- Hangs a tilting camera under a drone's chin.
- Datum: middle of the tilt axis; x along it, y to the tail, z up; mm.
- Chin: flat underside at z 14.2, with two sockets 4.0 across and 4.4 deep at (±11, 3.2). 1.7 mm screws come down through them and reach 3.9 mm in.
- Camera: 25.4 wide. As it tilts 90°, its back sweeps up to 12.7 from the axis.
- Each side ends at x ±15.9 against a round cap, 14 across, which is glued on. A round dimple, 3 across, lies half in each at their rim, with its middle at y -3.6, z 6.7. The cap has a 5 mm trunnion on the axis, which passes inward to the camera, and a 1.2 mm peg at z 4.4.
- Folded rotor pods, 20 across, stand with their axes at (±26.7, 14.5).
- Loads: a camera of under 8 g, and up to 15 mN m from its drive, held by one peg.
- 60,000 a year.

The camera has to swing between two supports, so this is a fork: a top plate, two legs and two round cheeks. The plate is 1.2 mm thick and ends at z 13.0, which leaves 0.3 mm above the camera's sweep.

The loads are tiny. The drive's 15 mN m makes 3.4 N at the peg, 4.4 mm from the axis. ABS is ample, and moulding gives all the shapes at once. The core forms the inside of the fork, whose faces lean by 1 degree, and a slide forms the outside of each cheek.

The legs are 6 mm wide and end at x 17.2, so the folded pods pass behind them. They are pocketed from outside to avoid thick plastic. The cheeks are 14 mm discs, hollowed behind a rim, with a 5.2 mm hole for the trunnion and one of 1.4 for the peg.

Two bosses, 3.8 across and 4.4 high, enter the chin's sockets. They locate the bracket and take the screws, so no screw shows outside.

CAD program (build123d, mm):

```python
"""Camera bracket."""

import math
from typing import NamedTuple
from build123d import *

DRAFT, FINE_DRAFT = 1.0, 0.5
GAP = 0.1  # on each side of covers, inserts and pegs
LEAD_IN = 0.3


class Tapping(NamedTuple):
    d: float
    length: float
    head: float
    head_h: float
    pilot: float
    clear: float
    boss: float


BODY_SCREW = Tapping(1.7, 5, 3.2, 1.4, 1.35, 2.0, 3.8)
CHIN_Z = 32
TILT_Z = 17.8
CHEEK_D = 14
CHEEK_X = (13.2, 15.9, 18.4)
TRUNNION_D = 5
FORK_X, FORK_Y = 17.2, (0.5, 6.5)
BRACKET_SCREW, BRACKET_T, BRACKET_BOSS_H = (11, 3.2), 1.2, 4.4  # screwed from inside the chin
DIMPLE_ANGLE = 118
DIMPLE_D = 3
CAP_PEG = (0, 4.4)
PEG_D = 1.2
SUB = Mode.SUBTRACT
SIDEWAYS = Plane.YZ  # y, z
FORK_FACE = Plane(Location((CHEEK_X[0] + 0.1, 0, 0), (0, 90 - DRAFT, 0)))  # the drafted inside of the left fork


def slope(angle):
    return math.tan(math.radians(angle))


def polar(r, angle):
    return r * math.cos(math.radians(angle)), r * math.sin(math.radians(angle))


def rect(x0, x1, y0, y1, r=0):
    return [(x0, y0, r), (x1, y0, r), (x1, y1, r), (x0, y1, r)]


def about_y(half):
    return [*half, *((-x, *rest) for x, *rest in reversed(half) if x)]


def pair(at):
    return [at, (-at[0], *at[1:])]


def sketch(corners, z=0, inset=0, plane=Plane.XY):
    """The face of an outline at height z, with its sides moved in by inset."""
    points = [Vector(*c[:2]) for c in corners]
    sense = math.copysign(1, sum(a.cross(b).Z for a, b in zip(points, points[1:] + points[:1])))
    bends = []
    for k, (point, corner) in enumerate(zip(points, corners)):
        come, go = (point - points[k - 1]).normalized(), (points[(k + 1) % len(points)] - point).normalized()
        turn = math.atan2(come.cross(go).Z, come.dot(go))
        inward = Vector(0, 0, sense).cross(come + go).normalized()
        point += inward * (inset / math.cos(turn / 2))
        convex = math.copysign(1, turn * sense)
        r = max(corner[2] - convex * inset, 0.15) if corner[2:] and corner[2] else 0
        reach, rise = r * math.tan(abs(turn) / 2), r / math.cos(turn / 2) - r
        bends.append((point - come * reach, point + inward * convex * rise, point + go * reach))
    edges = []
    for (start, middle, end), following in zip(bends, bends[1:] + bends[:1]):
        if start != end:
            edges.append(Edge.make_three_point_arc(start, middle, end))
        edges.append(Edge.make_line(end, following[0]))
    return Face(Wire(edges)).moved(plane.offset(z).location)


def pad(corners, z0, z1, draft=0, inset=0, at=None, plane=Plane.XY, mode=Mode.ADD, both=False):
    """Extrudes an outline from z0 to z1, narrowing that way by the draft. It is true to size at z0, or at `at`; both adds its mirror image."""
    way = math.copysign(slope(draft), draft * (z1 - z0))
    start, end = (sketch(corners, z, inset + (z - (z0 if at is None else at)) * way, plane) for z in (z0, z1))
    solid = loft([start, end], ruled=True, mode=Mode.PRIVATE) if draft else extrude(start, z1 - z0, dir=plane.z_dir, mode=Mode.PRIVATE)
    add([solid, solid.mirror(Plane.YZ)] if both else solid, mode=mode)


def turned(profile, places=((0, 0),), plane=Plane.XY, mode=Mode.ADD):
    """Revolves a profile of (radius, z) about the plane's normal, at each of the places."""
    solid = revolve(sketch(profile, plane=Plane.XZ), Axis.Z, mode=Mode.PRIVATE)
    add([solid.moved(plane.location * Location(place)) for place in places], mode=mode)


def post(places, d, z0, z1, draft=FINE_DRAFT, lead=0, plane=Plane.XY, mode=Mode.ADD):
    """Round bosses, d across at z0 and narrowing toward z1, with a chamfer at the tip."""
    r = d / 2 - abs(z1 - z0) * slope(draft)
    tip = [(r, z1 - math.copysign(lead, z1 - z0)), (r - lead, z1)] if lead else [(r, z1)]
    turned([(0, z0), (d / 2, z0), *tip, (0, z1)], places, plane, mode)


def bore(places, d, z0, z1, draft=FINE_DRAFT, lead=0, plane=Plane.XY):
    """Round holes, d across at their mouth z0, with a chamfer there."""
    mouth = [(d / 2 + lead, z0), (d / 2, z0 + math.copysign(lead, z1 - z0))] if lead else [(d / 2, z0)]
    turned([(0, z0), *mouth, (d / 2 - abs(z1 - z0) * slope(draft), z1), (0, z1)], places, plane, SUB)


def cheek_dimple():
    """The dimple on a cheek's rim; half of it lies in the fork and half in the cap."""
    with Locations((CHEEK_X[1], *polar(CHEEK_D / 2 + 0.6, DIMPLE_ANGLE))):
        Sphere(DIMPLE_D / 2, rotation=(DIMPLE_ANGLE + 90, 0, 0), mode=SUB)


inner, joint, _ = CHEEK_X
top = CHIN_Z - TILT_Z
with BuildPart() as fork:
    pad(rect(*FORK_Y, 1, top - 1), inner - 0.5, joint, plane=SIDEWAYS)
    pad(rect(*FORK_Y, CHEEK_D / 2 + 0.4, top - 1), joint, FORK_X, plane=SIDEWAYS)
    post([(0, 0)], CHEEK_D, inner - 0.3, joint, 0, plane=SIDEWAYS)
    bore([(0, 0)], CHEEK_D - 3.6, joint, inner + 1.35, 0, plane=SIDEWAYS)
    pad(rect(FORK_Y[0] + 1.2, FORK_Y[1] - 1.2, CHEEK_D / 2 + 1.6, top - BRACKET_T - 1.2, 0.5), inner + 1.4, FORK_X, plane=SIDEWAYS, mode=SUB)
    bore([(0, 0)], TRUNNION_D + 2 * GAP, joint, inner - 1, 0, plane=SIDEWAYS)
    bore([CAP_PEG], PEG_D + 2 * GAP, joint, inner - 1, 0, plane=SIDEWAYS)
    cheek_dimple()
    split(bisect_by=FORK_FACE)
with BuildPart() as bracket:
    pad(about_y([(FORK_X, FORK_Y[0]), (FORK_X, FORK_Y[1]), (inner, FORK_Y[1] + 1.5)]), top - BRACKET_T, top)
    add([fork.part, fork.part.mirror(Plane.YZ)])
    post(pair(BRACKET_SCREW), BODY_SCREW.boss, top, top + BRACKET_BOSS_H, lead=LEAD_IN)
    bore(pair(BRACKET_SCREW), BODY_SCREW.pilot, top + BRACKET_BOSS_H, top, 0, 0.15)

result = bracket.part
```
